- Bracket plate that carries an upright air cylinder on a moving carriage. The cylinder stands on top and its rod passes down through the plate.
- Datum: cylinder axis.
- Carriage face: flat, upright, 151 behind the axis.
- Cylinder foot: 180 square, four M16 threads on a 140 square, round boss 65 in diameter pointing down.
- Two upright stiffeners, 10 thick, stand on the plate beside the cylinder, their inner faces 100 from the axis. They reach from the carriage to 60 past the axis.
- Load: 9.8 kN downward, nearly steady, on a carriage that moves in and out 16 times a minute.
- 48 a year.

The shelf is a short cantilever. Taken alone, a 20 mm plate 240 wide sees 9.8 kN × 151 mm / (240 × 20² / 6) = 92 MPa at the carriage. S355 bears that even before the stiffeners help, and they take most of the bending.

The outline is 251 x 240. The width leaves 10 outside each stiffener for its weld, and the front edge stands 10 beyond the cylinder's foot.

A 66 mm hole clears the boss by 0.5 all round, and four 17.5 mm holes take the M16 bolts from below. The laser cuts the outline and the large hole. The bolt holes are drilled in a jig. The plate is welded to the carriage and painted with it.

The part in build123d (millimetres):

```python
"""Cylinder shelf."""

from functools import cache
from build123d import *

HEAVY = 25
MEDIUM = 20
STOCK = 0.5
CLEAR = {5: 5.5, 6: 6.6, 8: 9, 10: 11, 12: 13.5, 16: 17.5, 20: 22, 24: 26}
EDGE_BREAK = 0.3  # on the cut edges of sheets and plates that are too large to tumble, and on sawn ends that a hand meets
BLOCK_H = 70
CARRIAGE_X = HEAVY + BLOCK_H - 2 * STOCK
CYLINDER_X = 270
BALANCE = dict(bore=160, side=180, length=780, cover=60, piston=60, holes=140, screw=16, boss=65, rod=40, thread=20)
SHELF_W = 240
Z = Vector(0, 0, 1)
BASE = (Align.CENTER, Align.CENTER, Align.MIN)
CUT = Mode.SUBTRACT


def square(side, x=0, y=0):
    return [(x + i * side / 2, y + j * side / 2) for i in (-1, 1) for j in (-1, 1)]


def block(x, y, z, mode=Mode.ADD):
    """A box between two x, two y and two z."""
    with Locations((sum(x) / 2, sum(y) / 2, sum(z) / 2)):
        Box(*(abs(b - a) for a, b in (x, y, z)), mode=mode)


def rounds(d, starts, way, length, mode=Mode.ADD):
    """Cylinders that run from each start along way."""
    with Locations(*(Plane(start, z_dir=way) for start in starts)):
        Cylinder(d / 2, length, align=BASE, mode=mode)


def drill(d, points, z, depth=None):
    """Holes down from the height z, to the piece's underside unless a depth is given."""
    rounds(d, [(x, y, z) for x, y in points], -Z, depth or z, CUT)


def plate(outline, thickness, holes=(), windows=(), seats=(), edge_break=0):
    """A flat piece on z = 0. outline: (width, height) or corners; holes: (d, points); windows: (x, y, width, height, radius); seats: (two x, two y, up), sunk by STOCK into the top if up is 1 and into the underside if it is -1;
    edge_break: a chamfer round the outline and the windows, on both faces."""
    with BuildPart() as part:
        with BuildSketch():
            if isinstance(outline, list):
                with BuildLine():
                    Polyline(outline, close=True)
                make_face()
            else:
                Rectangle(*outline)
            for x, y, width, height, radius in windows:
                with Locations((x, y)):
                    RectangleRounded(width, height, radius, mode=CUT)
        extrude(amount=thickness, dir=Z)
        if edge_break:
            chamfer(part.edges().filter_by(Plane.XY), edge_break)
        for x, y, up in seats:
            block(x, y, (thickness - STOCK, thickness) if up > 0 else (0, STOCK), CUT)
        for d, points in holes:
            drill(d, points, thickness)
    return part.part


SHELF_REACH = CYLINDER_X - CARRIAGE_X - HEAVY


@cache
def make_cylinder_shelf():
    """About the cylinder's axis."""
    outline = [(-SHELF_REACH, -SHELF_W / 2), (100, -SHELF_W / 2), (100, SHELF_W / 2), (-SHELF_REACH, SHELF_W / 2)]
    return plate(outline, MEDIUM, [(CLEAR[16], square(BALANCE["holes"])), (BALANCE["boss"] + 1, [(0, 0)])], edge_break=EDGE_BREAK)


result = make_cylinder_shelf()
```
